A prosthetic hand's thumb is swung by hand between two grips, and this part hangs its axis under the chassis. Distances run forwards along that axis from the rear face of a detent plate, 1.5 mm thick and 8.2 mm in radius, which needs backing. The plate has a flat 5 mm above the axis, by which it must be kept from turning. A ball presses on the plate with 50 N, 6.3 mm from the axis, over an arc of 95° on the lower side, towards the little finger. The thumb's hub, 4.9 mm in radius, fills 1.6 to 19.2 mm and has flats, 5 mm from the axis, that must meet a stop at each end of its 95° swing. The axis is a bolt with an M4 x 0.5 thread at the rear, a 5 mm shoulder and a 7 mm head in front of the hub. The chassis lies 9.5 mm above the axis, with M2.5 threads at 10.5 and 26.8 mm. A 4 mm magnetic sensor points at the hub from above, at 4 mm. A 60 N push on the thumb's tip, 92 mm out, brings 5.5 N m of bending. We build 300 hands a year.

Bending of the thumb needs two supports, so a plate under the chassis carries a lug at each end of the hub. The plate is 4.5 mm thick and its underside lies 5 mm above the axis. There the hub's flats come to rest on it, so it is both stops as well. The detent plate's flat lies against it too, and cannot turn.

The rear lug is threaded for the bolt; the front one is reamed to 7 mm and carries the bolt's head. Each is 4 mm thick, and the front one leaves the hub 0.1 mm.

The ball works on little more than a quarter of the detent plate. So the rear lug spreads into a quadrant of 8.7 mm on that side and stays narrow elsewhere.

The hub turns close under the plate, so the screw head above it must lie flush; both screws are countersunk. A 4.1 mm hole takes the sensor.

I mill it from 7075 and make both bolt holes in one jig, since they must line up. Hard anodising, 30 µm, protects the faces that rub. It grows 15 µm on each face, which could bind the bolt's fine thread and would narrow the reamed bore by 0.03 mm, so both bolt holes are plugged while the part is coated.

The part in CadQuery (millimetres):

```python
"""Thumb bracket. X runs forwards along the bolt's axis, with the detent plate's rear face at X = 11.5; Z points up to the chassis."""

import math

import cadquery as cq

SINK = 2.24  # ISO 10642 head, in thread diameters

BRACKET_X, BRACKET_T, BRACKET_LUG, BRACKET_R, BRACKET_FEET = (7.5, 42), 4.5, 4, 4.7, (22, 38.3)
HUB_END, HUB_R = 30.7, 5
FRONT_LUG, BRACKET_Y = HUB_END + 0.1, (-8.7, BRACKET_R)
BOLT_HEAD, BOLT_THREAD = 7, 4
SENSOR_X = 15.5
SENSOR = (4, 14)
FOOT_THREAD = 2.5

wide, narrow = BRACKET_Y
diagonal = wide * math.sqrt(0.5)

# Rear lug, rounded about the bolt's axis, with the bolt's thread
rear_lug = (
    cq.Workplane("YZ", origin=(BRACKET_X[0], 0, 0))
    .moveTo(narrow, HUB_R)
    .lineTo(wide, HUB_R)
    .lineTo(wide, 0)
    .threePointArc((diagonal, diagonal), (0, wide))
    .lineTo(0.5, wide)
    .lineTo(narrow, -3)
    .close()
    .moveTo(0, 0)
    .circle(BOLT_THREAD / 2)
    .extrude(BRACKET_LUG)
)

# Front lug, reamed for the bolt's head
front_lug = (
    cq.Workplane("YZ", origin=(FRONT_LUG, 0, 0))
    .moveTo(0, (HUB_R - BRACKET_R) / 2)
    .rect(2 * BRACKET_R, HUB_R + BRACKET_R)
    .moveTo(0, 0)
    .circle(BOLT_HEAD / 2)
    .extrude(BRACKET_LUG)
)

top = (
    cq.Workplane("XY")
    .box(BRACKET_X[1] - BRACKET_X[0], narrow - wide, BRACKET_T, centered=False)
    .translate((BRACKET_X[0], wide, HUB_R))
)

# The screws and the sensor enter from below
underside = cq.Workplane(cq.Plane(origin=(0, 0, HUB_R), xDir=(1, 0, 0), normal=(0, 0, -1)))
bracket = (
    top.union(rear_lug)
    .union(front_lug)
    .copyWorkplane(underside)
    .pushPoints([(x, 0) for x in BRACKET_FEET])
    .cskHole(FOOT_THREAD + 0.2, SINK * FOOT_THREAD, 90)
    .copyWorkplane(underside)
    .pushPoints([(SENSOR_X, 0)])
    .hole(SENSOR[0] + 0.1)
)

result = bracket
```
